A drone's rear arm is a channel open on its underside, with the motor's wires inside. This part closes it. Datum, in mm: x from the hinge axis toward the rotor, z up from the motor pod's underside.

- Channel: 10.6 wide. The arm's underside runs at z 10.4 to x 25, drops to z 7.1 at x 30, and from x 86.7 to 89.2 drops to z 2.4.
- Ends: a hinge boss of radius 5.6 at x 0; a round pod, 26.4 across, at x 111.2, whose wall is cut away across the channel, back to a radius of 11.4.
- Keys on both channel walls, 1.2 wide and 8.8 apart across the channel, at x 32, 45.25, 58.5, 71.75 and 85, from z 8.3 up.
- Posts with 1.3 holes at x 38 and 79, ending at z 9.8, for 1.7 thread-forming screws with heads 3.2 across and 1.4 high.
- A lamp window, 4.7 x 6.7 (the longer side across the arm), shows at x 93.8.
- The arm carries 2.6 N of lift at x 111.2 and needs stiffening against twist.
- 60,000 a year, used outdoors.

An open channel twists easily, so the cover has to carry shear as well as hide wires. Two screws alone would let it slide along the arm.

I give it four lips on each side, 1 mm thick and 2.4 mm high, that fill the spaces between the arm's keys. They taper slightly, so they wedge tight at their roots as the screws pull the cover up.

The rest is a strip of PC-ABS, 10.4 mm wide and 1.1 mm thick, that follows the steps of the arm's underside. It starts 7.5 mm from the hinge axis, clear of the boss, and ends in a hollow curve round the pod. That curve lies 11.6 mm from the pod's axis, 0.2 mm clear of the edge where the pod's wall is cut away. A curve that cleared the pod's full width, at 13.3 mm, would leave a slit of 1.9 mm there.

At each screw a raised seat meets the arm's post. The screw's head sinks into it and lies flush. A window of 4.8 x 6.8 mm takes the lamp. The piece is injection moulded.

The part in build123d (millimetres):

```python
"""Rear arm cover."""

from math import radians, tan
from build123d import *

DRAFT = 1.0
CLEAR = 1.9
HEAD_ROOM = 4.0
SEAT_FLOOR = 1.2
REAR = dict(pivot=(34.2, 36.8), z=7.4, length=111.2, heading=41.5, beam=(7.1, 19.1), root=(10.4, 17.2), top_step=(24, 19), low_step=(25, 30), screws=(38, 79))
POD_CUT = 11.4  # radius to which the pod's wall is cut away across the channel
BLISTER_Z, BLISTER = 2.4, (22, 24.5)  # lamp housing under the arm: its underside, and where it slopes up, from the rotor's axis
ARM_LAMP = 17.4  # from the rotor's axis
COVER_T, COVER_START, COVER_HALF = 1.1, 7.5, 5.2
KEYS = 5
KEY_W = 1.2
LIP_H = 2.4


def outline(points, plane=Plane.XY):
    """A sketch through corners (x, y) or (x, y, radius)."""
    area = sum(a[0] * b[1] - b[0] * a[1] for a, b in zip(points, points[1:] + points[:1]))
    with BuildSketch(plane) as sketch:
        Polygon(*[p[:2] for p in points[::1 if area > 0 else -1]], align=None)
        for x, y, radius in [p for p in points if len(p) > 2 and p[2] > 0]:
            fillet(sketch.vertices().sort_by_distance((x, y, 0))[0], radius)
    return sketch.sketch


def flipped(points, side=-1):
    return [(side * p[0], *p[1:]) for p in points]


def oblong(x0, x1, y0, y1, radius=0):
    return [(x0, y0, radius), (x1, y0, radius), (x1, y1, radius), (x0, y1, radius)]


def lean(height, angle=DRAFT):
    return height * tan(radians(angle))


def prism(points, z0, z1, taper=DRAFT, on=Plane.XY, edge=0.0):
    """The outline at z0, extruded to z1 and narrowing on its way by the draft; edge rounds its far end."""
    down = z1 < z0
    with BuildPart() as feature:
        extrude(outline(flipped(points) if down else points), amount=abs(z1 - z0), dir=(0, 0, 1))
        if taper:
            draft([face for face in feature.faces() if abs(face.normal_at().Z) < 0.5], Plane.XY, taper)
        if edge:
            fillet(feature.edges().group_by(Axis.Z)[-1], edge)
    return feature.part.solid().moved(on.location * Location((0, 0, z0), (0, 180 * down, 0)))


def peg(at, d, z0, z1, taper=0.0, on=Plane.XY):
    """A round boss or hole of diameter d at z0, narrowing toward z1 by the draft."""
    start, height = Plane((*at, z0), x_dir=(1, 0, 0), z_dir=(0, 0, z1 - z0)), abs(z1 - z0)
    solid = Solid.make_cone(d / 2, d / 2 - lean(height, taper), height, start) if taper else Solid.make_cylinder(d / 2, height, start)
    return solid.moved(on.location)


def brick(x0, x1, y0, y1, z0, z1):
    return Solid.make_box(abs(x1 - x0), abs(y1 - y0), abs(z1 - z0), Plane((min(x0, x1), min(y0, y1), min(z0, z1))))


def turned(profile, at=(0, 0), on=Plane.XY):
    """The profile (radius, z) revolved about z."""
    with BuildPart() as feature:
        revolve(outline(profile, Plane.XZ), Axis.Z)
    return feature.part.solid().moved(on.location * Pos(*at))


def join(*features):
    add(list(features))


def cut(*features):
    add(list(features), mode=Mode.SUBTRACT)


def well(at, mouth, top):
    """The room for a sunk screw head in a raised seat that ends at top, with the shank's hole."""
    way = 1 if top > mouth else -1
    head = top - way * SEAT_FLOOR
    return turned([(0, mouth), (HEAD_ROOM / 2 + lean(abs(head - mouth)), mouth), (HEAD_ROOM / 2, head), (CLEAR / 2, head), (CLEAR / 2, top + way * 0.1), (0, top + way * 0.1)], at)


def seat(at, root, top):
    return peg(at, HEAD_ROOM + 2.2 + 2 * lean(abs(top - root)), root, top, DRAFT)


END = Plane((0, 0, 0), x_dir=(1, 0, 0), z_dir=(0, -1, 0))  # sketches in x, z; extruded toward -y


def underside(arm, lift=0.0):
    """The stepped line of the arm's underside, from root to pod."""
    length, low, (u0, u1) = arm["length"], arm["beam"][0], arm["low_step"]
    shift = lift * 0.6
    return [(-10, arm["root"][0] + lift), (u0 + shift * 0.5, arm["root"][0] + lift), (u1 + shift * 0.5, low + lift),
            (length - BLISTER[1] + shift, low + lift), (length - BLISTER[0] + shift, BLISTER_Z + lift), (length - 5, BLISTER_Z + lift)]


def key_places(arm):
    first, last = arm["screws"][0] - 6, arm["screws"][1] + 6
    return [first + (last - first) * k / (KEYS - 1) for k in range(KEYS)]


arm = REAR

length, low, keys = arm["length"], arm["beam"][0], key_places(arm)
with BuildPart() as cover:
    add(prism(underside(arm) + underside(arm, COVER_T)[::-1], -COVER_HALF, COVER_HALF, 0, END))
    cut(brick(-12, COVER_START, -9, 9, 0, 20), peg((length, 0), 2 * POD_CUT + 0.4, 0, 9))
    join(*[seat((u, 0), low + 0.5, low + 2.7) for u in arm["screws"]])
    lips = [oblong(a + KEY_W / 2, b - KEY_W / 2, side * (COVER_HALF - 1), side * COVER_HALF) for a, b in zip(keys, keys[1:]) for side in (1, -1)]
    join(*[prism(lip, low + COVER_T, low + COVER_T + LIP_H, 0.6) for lip in lips])
    cut(*[well((u, 0), low - 0.5, low + 2.7) for u in arm["screws"]])
    cut(prism(oblong(length - ARM_LAMP - 2.4, length - ARM_LAMP + 2.4, -3.4, 3.4, 1), 0, BLISTER_Z + 1.5, 0))

result = cover.part
```
